- Lower housing of a small tether winch on a drone's deck; it floods. Two a year.
- Datum: tower axis, deck's top face. The reel's axis is at (-56, -10); the cover's flat underside is at z = 11.
- Reel: 58 in diameter, z = 3.2 to 10.2. A bridge turns under it, 20.5 in radius, down to z = -5.1. The deck is open to 24.5 radius there, and at 140 degrees a slot 8 wide runs on to 32 radius.
- Tether: 1.2 mm. Slack must not get past the reel's rim.
- Sheave: 28 x 5, upright, centred 12 from the tower axis toward 170 degrees, z = 18.7. Below it the deck has a 46 mm drain hole about the tower axis.
- Slip ring: 22 in diameter, top at z = -4. Its key, 3 wide, reaches 14 radius at 140 degrees, z = -10 to -6. Only its rotation is to be held. Its 1.6 mm lead starts at its foot, z = -19, comes up through the deck's slot and leaves along the deck at 140 degrees.
- M3 screws at (-9, ±39), (-87, -26), (-76, 26). The cover has 5.8 x 2 dowels at the first (+39) and last.

The gap round the reel matters most. The tub's bore is 59.2 mm, which leaves 0.6 mm at the rim, half a tether, so slack can't slip past. Two dowel sockets keep that gap even; one is a slot with 0.8 mm of float, so the print's scatter in pitch can't jam it.

A second lobe sits under the sheave. A trough 5.8 mm wide joins the two inside a 10 mm rib, and the rest of that lobe is cored out, with drains through its floor and wall.

Below the reel a well goes 8 mm through the deck. Its 21.9 mm inner radius clears the turning bridge by 1.4 mm. The slip ring hangs freely in a hole with 0.6 mm all round, and a 3.9 mm slot holds only its key. A groove 2.4 mm wide lets its lead out along the deck. It is 2.4 mm deep only under the wall: at that depth all the way, it would cut right through the 2 mm floor from 24 to 29.6 mm radius, and the lead could rise against the reel, which turns 1.2 mm above that floor. So out to 30.4 mm radius the groove is 1.2 mm deep, which leaves a roof of 0.8 mm, and the lead dips into the deck's slot there. Between the roof's end and the slot's, at 32 mm, 2 mm stays free on the slant, enough for the 1.6 mm lead to rise on to the deck.

Well, trough and the groove on the underside in one piece suit sintered PA12, which needs no support.

CAD program (CadQuery, mm):

```python
"""Winch base. A tub that fits closely round the reel, with a trough from there to the sheave."""

import math
import cadquery as cq

M3_CLEAR = 3.4
SLIP = 0.3
TOWER_POSTS = [(57, 39), (57, -39)]
TOWER_X, SERVO_AT = 66, (-56, -10)
WINCH_R = 33
WINCH_WALL = 1.6
WINCH_FLOOR = 2
BASE_H = 11
DECK_NUTS, DECK_DRAIN_D = [(-21, -26), (-10, 26)], 46
LUGS = [(x - TOWER_X, y) for x, y in TOWER_POSTS + DECK_NUTS]
LUG_D, DOWEL_D, DOWEL_L, DOWEL_FLOAT = 9, 5.8, 2, 0.8
DRAIN_D = 3
TETHER_D = 1.2
DRUM_W = 4
FLANGE_D = 58
FLANGE_T = 1.5
REEL_Z = 3.2
DRUM_Z = REEL_Z + FLANGE_T + DRUM_W / 2
KEEPER_GAP = TETHER_D / 2  # round reel and sheave: a slack tether can't get past either
SHEAVE_R = 10 * TETHER_D
SHEAVE_D = 28
SHEAVE_W = 5
SHEAVE_ANGLE, SHEAVE_Z = 170, DRUM_Z + SHEAVE_R  # its plane touches the coil's middle layer
FORK_W = 10
FORK_GAP = SHEAVE_W + 0.8
SLIP_RING_D = 22
SLIP_KEY_W = 3
WELL_R, WELL_DEPTH, LINK_ANGLE, LINK_GROOVE = 23.5, 8, 140, 2.4  # the base's well takes the turning bridge and keys the slip ring
LINK_ROOF = 0.8  # between the slip ring's lead and the reel


def polar(radius, angle):
    return radius * math.cos(math.radians(angle)), radius * math.sin(math.radians(angle))


SHEAVE_PLANE = cq.Plane(
    origin=(0, 0, 0),
    xDir=(*polar(1, SHEAVE_ANGLE), 0),
    normal=(*polar(1, SHEAVE_ANGLE - 90), 0),
)  # its x runs from the tower's axis toward the reel
SHEAVE_ROOM, SHROUD_R = SHEAVE_D / 2 + KEEPER_GAP, FLANGE_D / 2 + KEEPER_GAP


def slot(start, end, width):
    """A slot with its end arcs centred on two points."""
    dx, dy = end[0] - start[0], end[1] - start[1]
    return cq.Workplane("XY", origin=(start[0] + dx / 2, start[1] + dy / 2, 0)).slot2D(
        math.hypot(dx, dy) + width, width, math.degrees(math.atan2(dy, dx))
    )


def winch_body():
    """Both lobes and the four lugs."""
    body = cq.Workplane("XY").circle(WINCH_R).extrude(BASE_H)
    body = body.union(cq.Workplane("XY").pushPoints([SERVO_AT]).circle(WINCH_R).extrude(BASE_H))
    for lug in LUGS:
        centre = min(((0, 0), SERVO_AT), key=lambda c: math.dist(c, lug))
        body = body.union(slot(centre, lug, LUG_D).extrude(BASE_H))
    return body


inner = WINCH_R - WINCH_WALL
key = cq.Workplane("XY", origin=(*SERVO_AT, 0)).transformed(rotate=(0, 0, LINK_ANGLE))
top = cq.Workplane("XY", origin=(0, 0, BASE_H))

# cored out beside the trough, with drains through the deck
hollow = (
    cq.Workplane("XY", origin=(0, 0, WINCH_FLOOR))
    .circle(inner)
    .extrude(BASE_H)
    .union(cq.Workplane("XY").circle(DECK_DRAIN_D / 2).extrude(WINCH_FLOOR))
    .cut(cq.Workplane("XY").pushPoints([SERVO_AT]).circle(SHROUD_R + WINCH_WALL).extrude(BASE_H + WINCH_FLOOR))
    .cut(slot((0, 0), polar(WINCH_R, SHEAVE_ANGLE), FORK_W).extrude(BASE_H + WINCH_FLOOR))
)

trough = (
    cq.Workplane(SHEAVE_PLANE)
    .center(SHEAVE_R, SHEAVE_Z)
    .moveTo(0, -SHEAVE_ROOM)
    .lineTo(WINCH_R, -SHEAVE_ROOM)
    .lineTo(WINCH_R, SHEAVE_ROOM)
    .lineTo(0, SHEAVE_ROOM)
    .threePointArc((-SHEAVE_ROOM, 0), (0, -SHEAVE_ROOM))
    .close()
    .extrude(FORK_GAP / 2, both=True)
)

base = winch_body().cut(hollow).cut(trough)
base = base.union(cq.Workplane("XY").pushPoints([SERVO_AT]).circle(WELL_R).extrude(-WELL_DEPTH))
base = (
    base.copyWorkplane(top)
    .pushPoints([SERVO_AT])
    .cboreHole(2 * (WELL_R - WINCH_WALL), 2 * SHROUD_R, BASE_H - WINCH_FLOOR, BASE_H + WELL_DEPTH - WINCH_WALL)
)
# the slip ring floats in it, and only its key is held
base = base.copyWorkplane(top).pushPoints([SERVO_AT]).hole(SLIP_RING_D + 4 * SLIP)
base = base.cut(
    key.box(
        SLIP_RING_D / 2 + SLIP_KEY_W + 2 * SLIP, SLIP_KEY_W + 3 * SLIP, WELL_DEPTH, centered=(False, True, False)
    ).translate((0, 0, -WELL_DEPTH))
)
# under the reel the slip ring's lead has a roof, and dips into the deck's slot
base = base.cut(
    key.center(WELL_R + 0.5, 0).box(WINCH_R, LINK_GROOVE, WINCH_FLOOR - LINK_ROOF, centered=(False, True, False))
)
# under the wall it comes out on the deck
base = base.cut(
    key.center(SHROUD_R + LINK_ROOF, 0).box(WINCH_R, LINK_GROOVE, LINK_GROOVE, centered=(False, True, False))
)

base = base.copyWorkplane(top).pushPoints(LUGS).hole(M3_CLEAR)
base = (
    base.copyWorkplane(top)
    .pushPoints(LUGS[::3])
    .cskHole(DOWEL_D + SLIP, DOWEL_D + 2 * SLIP, 82, DOWEL_L + 0.5)
)
# the far dowel floats along the line between the two
base = (
    base.copyWorkplane(top)
    .pushPoints([LUGS[3]])
    .slot2D(
        DOWEL_FLOAT + DOWEL_D + SLIP,
        DOWEL_D + SLIP,
        math.degrees(math.atan2(LUGS[0][1] - LUGS[3][1], LUGS[0][0] - LUGS[3][0])),
    )
    .cutBlind(-DOWEL_L - 0.5)
)
base = base.cut(
    cq.Workplane("YZ", origin=(WINCH_R, 0, WINCH_FLOOR + DRAIN_D / 2 + 0.2))
    .circle(DRAIN_D / 2)
    .extrude(-2 * WINCH_WALL)
)

result = base
```
